On a rack-driven carriage the gearbox stands on a sliding plate, so that the pinion can be set to the rack. We need the fixed stop from which a fitter pushes that plate towards the rack and holds it while the clamping screws go tight.

Datum is the carriage plate's top, a flat steel plate 28 mm thick that may be drilled. The sliding plate is 24 mm thick and its near edge is 270 mm long. For service it slides back 10 mm towards the stop. Between its edge and a notch in the carriage there is a strip 110 mm wide and 280 mm long.

At peak thrust the teeth push the plate back with 3 kN. The setting must be fine, lockable, and able to square the plate up. Oil and some coolant mist. 60 a year.

Two push screws set both distance and squareness, so the part is a bar that holds them. I saw it from 25 mm square S235 bar, 150 mm long, then drill, tap and blacken it. No face needs milling.

The push screws are M10, 115 mm apart, and run through the full 25 mm of the bar, 2.5 diameters of thread. They sit 12 mm above the carriage plate, at half the sliding plate's thickness, so they push without tipping it. A lock nut on each holds the setting.

Two 11 mm holes, 50 mm apart between the push screws, take M10 screws down into the carriage plate. Tightened to 25 kN each, at a friction of 0.12, they hold 2 x 25 x 0.12 = 6 kN against the 3 kN from the teeth.

The narrow bar leaves room in the 110 mm strip for the screw heads and a spanner.

The model, in FreeCAD:

```python
"""Adjuster block."""

import FreeCAD as App
import Part
from FreeCAD import Vector

DOWN = Vector(0, 0, -1)
BACK = Vector(0, 1, 0)


def row(count, pitch, middle=0):
    return [middle + (k - (count - 1) / 2) * pitch for k in range(count)]


def grid(xs, ys, z):
    return [Vector(x, y, z) for x in xs for y in ys]


CLEARANCE = {4: 4.5, 5: 5.5, 6: 6.6, 8: 9, 10: 11, 12: 13.5, 16: 17.5, 20: 22}
ADJUSTER_L = 150
ADJUSTER_W = 25
ADJUSTER_H = 25
ADJUSTER_SCREW_XS = row(2, 50)
PUSH_XS = row(2, 115)
PUSH_Z = 12
ADJUSTER_HOLES = [
    ("clear", 10, ADJUSTER_H, grid(ADJUSTER_SCREW_XS, [0], ADJUSTER_H), DOWN),
    ("tapped", 10, ADJUSTER_W, grid(PUSH_XS, [-ADJUSTER_W / 2], PUSH_Z), BACK),
]


def block(xs, ys, zs):
    """A box between two values on each axis."""
    return Part.makeBox(*(b - a for a, b in (xs, ys, zs)), Vector(xs[0], ys[0], zs[0]))


def drill(shape, table):
    cutters = []
    for kind, d, depth, points, along in table:
        diameter = CLEARANCE[d] if kind == "clear" else d
        cutters += [Part.makeCylinder(diameter / 2, depth, point, along) for point in points]
    return shape.cut(cutters)


adjuster = block(row(2, ADJUSTER_L), row(2, ADJUSTER_W), (0, ADJUSTER_H))
adjuster = drill(adjuster, ADJUSTER_HOLES)

result = adjuster
Part.show(result)
```
